- Job: keep water out where a motor's power lead enters its outlet cap.
- Datum: the cap's front face, and the plane of its rim.
- Lead: 7 across, level, its axis 5.4 above the rim plane.
- Cap: the front wall is 2 thick, with a slot 8.6 wide, rounded over the lead and open below. Behind the wall is a pocket 11.6 wide at the lead's axis and 1.9 long at its mouth, with its ceiling 10.8 above the rim plane. The slot's legs and the pocket's walls lean in by 0.6° a side on their way up, so the pocket is 1.67 long at its ceiling.
- A flat gasket runs under the front wall and across the slot's open end, its top at the rim plane. It is 1.6 thick when free, and the cap squeezes it to 1.2.
- The cap drops over the lead from above, with the grommet already on it. The grommet must not pull out with the lead.
- Housing below at about 100 °C; water jets. 20,000 a year.

Silicone keeps its spring at 100 °C, and the shape is a simple compression moulding, parted at one face of the rim.

The front part fills the slot: an arch 8.84 mm wide for the 8.6 mm opening, with a 6.8 mm hole for the 7 mm lead. Between lead and cap, 1.02 mm of rubber is squeezed to 0.80, about a fifth.

Behind it a rim, 11.6 wide, 10.8 high and 1.7 thick, drops into the pocket and can't follow the lead out through the wall. The pocket's mouth is 0.2 mm longer than the rim, so the cap goes down without catching; at the ceiling the draft leaves 1.67 mm, which nips the rubber by 0.03 mm.

The sole is flat, and its front half lies on the gasket, which closes the open bottom of the slot. Under the lead, 2.0 mm of grommet and 1.6 mm of gasket share 3.1 mm, so they are squeezed by about a seventh. There is no slit to leak, because the grommet is threaded on before the lead's end is finished.

The model, in FreeCAD:

```python
"""Power grommet. Z runs from the cap's front face along the lead, Y up from its rim. Its sole lies on the gasket; its rim is shut in the cap's pocket."""

import math
import FreeCAD as App
import Part
from FreeCAD import Vector

CAP_H = 12.8
CAP_WALL = 2
POCKET_DRAFT = 0.6
CAP_CABLE_Z, CAP_CABLE_HOLE = 5.4, 8.6  # open below, so that the cap drops over the finished lead
GROMMET_RIM, GROMMET_GRIP, GROMMET_TIGHT = (11.6, 1.7), 0.2, 0.24
LEAD_D = 7


def tan(degrees):
    return math.tan(math.radians(degrees))


GROMMET_L = CAP_WALL + GROMMET_RIM[1]


def arch(width, foot):
    """A round of that width about the lead, with legs that spread down to the level foot."""
    r, spread = width / 2, (CAP_CABLE_Z - foot) * tan(POCKET_DRAFT)
    left, right = Vector(-r, CAP_CABLE_Z, 0), Vector(r, CAP_CABLE_Z, 0)
    legs = Part.makePolygon([left, Vector(-r - spread, foot, 0), Vector(r + spread, foot, 0), right])
    top = Part.Arc(right, Vector(0, CAP_CABLE_Z + r, 0), left).toShape()
    return Part.Face(Part.Wire(legs.Edges + [top]))


grommet = arch(CAP_CABLE_HOLE + GROMMET_TIGHT, 0).extrude(Vector(0, 0, GROMMET_L))

rim = Part.makeBox(GROMMET_RIM[0], CAP_H - CAP_WALL, GROMMET_RIM[1], Vector(-GROMMET_RIM[0] / 2, 0, CAP_WALL))
rim = rim.makeFillet(0.5, [e for e in rim.Edges if e.BoundBox.ZLength > GROMMET_RIM[1] / 2])
grommet = grommet.fuse(rim).removeSplitter()

hole = Part.makeCylinder((LEAD_D - GROMMET_GRIP) / 2, GROMMET_L + 2, Vector(0, CAP_CABLE_Z, -1))
grommet = grommet.cut(hole)

result = grommet
Part.show(result)
```
